Two ball bearings sit in an aluminium block and must be clamped there from below, with nothing to measure or shim. Take the lower bearing's underside as z 0; sizes in mm.
- Block: M39 x 1 internal thread from z -5.5 to -0.8, then a 39.3 relief up to z 0.7.
- Bearing: outer ring 37 outside and, at this face, 33.1 inside, with a seal set 0.5 back in it. The inner ring, 25.5 outside, turns and must stay free.
- Shaft: goes in afterwards from below; its largest diameter is 24.
- A clamp ring, 36 across, turns below z -5.5.

Tightening torque is 20 N·m, from a socket with four teeth for slots 3 wide. In service the shaft's thrust is only 100 N, either way, but the bearings may not shift at all. Dry workshop; 1,200 a year.

A threaded ring can follow whatever width the bearings have, so no shims are needed. At 20 N·m it clamps with about 20/(0.2 × 0.039) = 2.6 kN, far above the 100 N of thrust. Threadlocker keeps it from working loose.

It is C45, turned from tube and blackened. Thread and bearing face are cut in one chucking, because a face out of square would tilt the outer ring.

The bore is 32 mm. That passes the 24 mm shaft, clears the turning inner ring, and leaves the face bearing on the outer ring alone, as the seal lies 0.5 mm deeper. The ring is 4.5 mm thick, so its underside stays 1 mm above the clamp ring.

Four slots, 3 mm wide and 1.3 mm deep, run across the underside for the socket. The socket has to pass inside the block's thread, 37.9 mm across, so its teeth bear on only 2.9 mm of the 3.5 mm wall. Each slot takes 20/(4 × 0.01745) = 287 N on 2.9 × 1.3 mm, or 76 MPa, which steel stands easily.

CAD program (CadQuery, mm):

```python
"""Bearing retainer. Screws into the block's spigot. Origin: its axis at the face that bears on the lower outer ring."""

import cadquery as cq

EDGE = 0.3  # edge break
LEAD = 0.5  # lead-in of the thread
RETAINER_M = 39
RETAINER_ID = 32
RETAINER_W = 4.5
KEY_SLOT_W, KEY_SLOT_DEPTH = 3, 1.3  # four, for a castellated socket

retainer = (
    cq.Workplane("XZ")
    .polyline(
        [
            (RETAINER_ID / 2, -RETAINER_W),
            (RETAINER_M / 2, -RETAINER_W),
            (RETAINER_M / 2, -LEAD),
            (RETAINER_M / 2 - LEAD, 0),
            (RETAINER_ID / 2 + EDGE, 0),
            (RETAINER_ID / 2, -EDGE),
        ]
    )
    .close()
    .revolve(360, (0, 0, 0), (0, 1, 0))
)

key_slots = (
    cq.Workplane("XY", origin=(0, 0, -RETAINER_W))
    .polarArray(RETAINER_M / 2, 0, 360, 4)
    .rect(RETAINER_M / 2, KEY_SLOT_W)
    .extrude(KEY_SLOT_DEPTH)
)

result = retainer.cut(key_slots)
```
